When a shock absorber reaches full bump, its foam stop lands on top of the damper and closes round the rod. The air caught there would blow dirt into the rod seal. We want a loose disc between the two that takes the blow and lets the air out sideways.

The damper's top face is the datum: flat steel, 50 mm across, with a 19.5 mm hole round an 18 mm chromed rod. From above comes either the foam or a flat plastic spacer 45 mm across, with up to 7 kN. The disc may be 6 mm high at most, since its height costs stroke, and 50 mm across. It must not scratch the rod.

Oil mist, grit and water are normal. Volume: 12,000 a year.

Unfilled PA6, injection-moulded, is kind to the chrome where the disc rubs on the rod; glass fibre would not be. The bore is 18.5 mm, so it hangs loose.

It is 45 mm across and 5.5 mm high. To keep the walls even for moulding, the underside is cored out, leaving a 3 mm top plate on a hub and a rim, each 3 mm wide. Four channels, 4 mm wide and 1.5 mm deep, cut through both walls along the steel face. Air goes down beside the rod and out to the rim, under the foam's reach.

The hub stands partly over the damper's 19.5 mm hole. After the channels, 133 mm² of it bears on steel and about 350 mm² of the rim. Shared evenly, 7 kN gives 15 MPa. If the hub took 3.2 kN it would see 24 MPa, which nylon still stands.

The part in CadQuery (millimetres):

```python
"""Vent disc. A cored disc with air channels in its underside; it lies loose round the rod."""

from math import radians, tan
import cadquery as cq

draft_angle = 0.75
draft = tan(radians(draft_angle))
packer_d = 45
packer_bore = 18.5
packer_wall = 3
vent_h = 5.5
channel_w, channel_h = 4, 1.5


def air_channels():
    # Each bar runs right across the disc and makes two opposite channels
    bar = cq.Workplane("XY").rect(packer_d + 4, channel_w).extrude(channel_h, taper=5)
    bar = bar.rotate((0, 0, 0), (0, 0, 1), 45)
    return bar.union(bar.rotate((0, 0, 0), (0, 0, 1), 90))


r, hole, w, lean = packer_d / 2, packer_bore / 2, packer_wall, vent_h * draft
disc = (
    cq.Workplane("XZ")
    .polyline([
        (hole, 0), (hole + w, 0), (hole + w + lean, vent_h - w), (r - w - lean, vent_h - w), (r - w, 0), (r, 0), (r, channel_h),
        (r - lean, vent_h), (hole + lean, vent_h), (hole, channel_h)])
    .close()
    .revolve(360, (0, 0, 0), (0, 1, 0))
)
# Round the two corners at the roof of the core
disc = (
    disc.edges("%CIRCLE")
    .filter(lambda e: abs(e.Center().z - (vent_h - w)) < 0.01)
    .fillet(1)
)

result = disc.cut(air_channels())
```
